- Gives a small indoor robot its grip on smooth acrylic. Worn ones are changed by hand, without glue.
- Datum: the wheel's axis and middle plane.
- Rim: 22.4 mm across, 6 mm wide, with a central groove 2.8 wide and 0.5 deep.
- Rolling diameter about 29 mm, which sets the height of a charging coil.
- Room: a fixed wall 4.25 mm inboard of the middle plane, a storage crate's wall 7.25 mm outboard.
- Load: 0.4 N in running, 5 N when a hand presses on the robot.
- The robot turns on the spot, so the tread scrubs sideways.
- Two per robot, 200 a year.

Grip and changing by hand both point to a plain natural-rubber ring that holds by its own stretch. The free bore is 21.8 mm, so the rim stretches it by 0.6/21.8 = 2.8 %. A bead 2.4 mm wide and 0.5 mm high drops into the rim's groove and stops the tyre walking off sideways when the robot turns.

It is 6.5 mm wide, which leaves 1 mm to the wall inboard. The shoulders are rounded to 1.2 mm, so no sharp edge scrubs in a turn.

The tyre is pressed in a small two-plate mould that parts at the middle of the tread. The 60 tread grooves, 0.5 mm wide and 0.2 mm deep, run straight across the width, so both plates pull off along them.

The part in FreeCAD (millimetres):

```python
"""Tyre."""

import FreeCAD as App
import Part
from FreeCAD import Vector

WHEEL_D = 29
TYRE_W, TYRE_SHOULDER = 6.5, 1.2
TREAD_COUNT, TREAD_W, TREAD_DEPTH = 60, 0.5, 0.2
TYRE_STRETCH = 0.6  # on the diameter
BEAD_W = 2.4
BEAD_H = 0.5
RIM_D = 22.4

seat = (RIM_D - TYRE_STRETCH) / 2


def circles(shape, radius, z):
    """The circular edges of this radius at the heights z and -z."""
    return [
        e for e in shape.Edges
        if isinstance(e.Curve, Part.Circle)
        and abs(e.Curve.Radius - radius) < 1e-4
        and abs(abs(e.Curve.Center.z) - z) < 1e-4
    ]


# The bore is narrowest at the bead, with the seat on either side of it
seat_w = (TYRE_W - BEAD_W) / 2
tyre = Part.makeCylinder(WHEEL_D / 2, TYRE_W, Vector(0, 0, -TYRE_W / 2))
tyre = tyre.cut(Part.makeCylinder(seat - BEAD_H, TYRE_W + 2, Vector(0, 0, -TYRE_W / 2 - 1)))
tyre = tyre.cut(Part.makeCylinder(seat, seat_w + 1, Vector(0, 0, BEAD_W / 2)))
tyre = tyre.cut(Part.makeCylinder(seat, seat_w + 1, Vector(0, 0, -TYRE_W / 2 - 1)))

tyre = tyre.makeFillet(TYRE_SHOULDER, circles(tyre, WHEEL_D / 2, TYRE_W / 2))
tyre = tyre.makeFillet(
    0.3, circles(tyre, seat, TYRE_W / 2) + circles(tyre, seat - BEAD_H, BEAD_W / 2)
)
# Turn the seam into a groove, so that each rib keeps a single outer face
tyre.rotate(Vector(0, 0, 0), Vector(0, 0, 1), 180 / TREAD_COUNT)

# Cross grooves between the tread's ribs
groove = Part.makeBox(
    2 * TREAD_DEPTH, TREAD_W, TYRE_W,
    Vector(WHEEL_D / 2 - TREAD_DEPTH, -TREAD_W / 2, -TYRE_W / 2),
)
grooves = [
    groove.rotated(Vector(0, 0, 0), Vector(0, 0, 1), (180 + 360 * i) / TREAD_COUNT)
    for i in range(TREAD_COUNT)
]
tyre = tyre.cut(grooves)

result = tyre
Part.show(result)
```
